Our coffee brewer stores its hot water in a vessel that hangs in the head's floor, inside the column. Please design the vessel without its lid. Take its axis and the floor's top as datum.

The floor has a 148 mm hole. A gasket under the lid seals on the vessel's top between radii 75 and 78, pressed down with 330 N. The gasket also has a centring skirt, 138 mm across, that dips into the vessel's mouth. The heating element reaches 237 mm below the datum and must not touch the bottom.

We want at least 3 litres of drinking water at 93 °C. The vessel is vented, so its only pressure is the water standing 373 mm above its bottom. Nearby parts leave a radius of 80 mm below the floor and a depth of 290 mm. The brewer sells 2,000 a year, with one vessel in each.

A seamless vessel has no welds to leak or corrode in hot water, so I draw it from 0.8 mm 304. The blank is about 408 mm for a 140 mm body, a ratio of 2.9, which takes three draws with an anneal.

The 140 mm outside leaves a 138.4 mm bore for the gasket's skirt. At 250 mm deep the vessel holds π × 69.2² × 249 = 3.7 L, and the element stays 12 mm off the bottom.

The flange is 162 mm across. It carries the whole gasket seat and lies 7 mm onto the floor around the hole, so the lid's clamping force goes straight into the floor. The radius under it is 4 mm and just fits inside the hole. The bottom corner has 12 mm, for drawing and for cleaning.

Pressure hardly matters: 0.0037 MPa × 69 / 0.8 is 0.3 MPa in the wall. The flat bottom bends and carries the most, 0.75 × 0.0037 × 69² / 0.8² = 21 MPa, still far below the 150 MPa or so at which hot 304 yields.

The model, in OpenSCAD:

```openscad
// Tank.

$fn = 96;

DRAWN_T = 0.8;
TANK_R = 70;
TANK_H = 250;
TANK_RIM_R = 81;
TANK_RADII = [12, 4];

base_r = TANK_RADII[0];
rim_r = TANK_RADII[1];

// points of a quarter arc about c, from angle a0 to a1
function arc(c, r, a0, a1, n = $fn / 4) =
    [for (i = [0 : n]) let (a = a0 + (a1 - a0) * i / n) c + r * [cos(a), sin(a)]];

module tank() {
    base_c = [TANK_R - base_r, -TANK_H + base_r];
    rim_c = [TANK_R + rim_r, -rim_r];

    rotate_extrude($fn = 240)
        polygon(concat(
            // outside of the wall, from the middle of the base up to the rim
            [[0, -TANK_H]],
            arc(base_c, base_r, -90, 0),
            arc(rim_c, rim_r, 180, 90),
            [[TANK_RIM_R, 0]],
            // and back down the inside
            [[TANK_RIM_R, DRAWN_T]],
            arc(rim_c, rim_r + DRAWN_T, 90, 180),
            arc(base_c, base_r - DRAWN_T, 0, -90),
            [[0, -TANK_H + DRAWN_T]]
        ));
}

tank();
```
